Design a soft foot for the legs of a 215 g quadcopter. It should cushion landings and not slip on smooth floors.

The leg ends in a peg, 4 mm square with 1 mm chamfered corners and 6.5 mm long. Above the peg is a flat shoulder, 8 × 4 mm, which stands 11 mm above the floor. The foot fills that height, and the shoulder must press on it before the peg touches bottom.

In the worst landing one foot takes 6.3 N. It must not drop off in flight. Expect dry floors and short grass, 5 to 35 °C. We use 20 a year.

Grip and cushioning call for a rubbery material, and 20 a year don't pay for a mould. The foot is therefore turned from TPU bar: drilled, profiled and parted off in one set-up, which is why it is fully round.

The bore is 4.2 mm wide. The peg measures 4.5 mm across its corners, so the foot stretches over it and grips, while the flats leave 0.1 mm for glue. At 7 mm deep the bore is 0.5 mm longer than the peg, so the shoulder lands on the foot's top face.

That leaves 4 mm of solid material under the bore as the cushion. The sole is 6.6 mm across, which spreads 6.3 N to 0.18 MPa. The side bulges to 8.6 mm at 3 mm above the floor and curves in to meet the sole at a blunt corner of 127°. A landing tilted by less than 53° meets that corner, a steeper one the curve. The top is 7.8 mm across, nearly the shoulder's length, with 1.8 mm of wall round the bore.

CAD program (build123d, mm):

```python
"""Foot."""

from build123d import *

FOOT_D, FOOT_TOP_D, FOOT_SOLE_D, FOOT_H, FOOT_WAIST_Z = 8.6, 7.8, 6.6, 11, 3
FOOT_BORE, FOOT_BORE_L = 4.2, 7  # it stretches over the peg's corners

widest = (FOOT_D / 2, FOOT_WAIST_Z)
with BuildPart() as foot:
    with BuildSketch(Plane.XZ):
        with BuildLine():
            Polyline((FOOT_TOP_D / 2, FOOT_H), (0, FOOT_H), (0, 0), (FOOT_SOLE_D / 2, 0))
            TangentArc(widest, (FOOT_SOLE_D / 2, 0), tangent=(0, -1))
            TangentArc(widest, (FOOT_TOP_D / 2, FOOT_H), tangent=(0, 1))
        make_face()
    revolve(axis=Axis.Z)
    with Locations((0, 0, FOOT_H)):
        Hole(FOOT_BORE / 2, FOOT_BORE_L)

result = foot.part
```
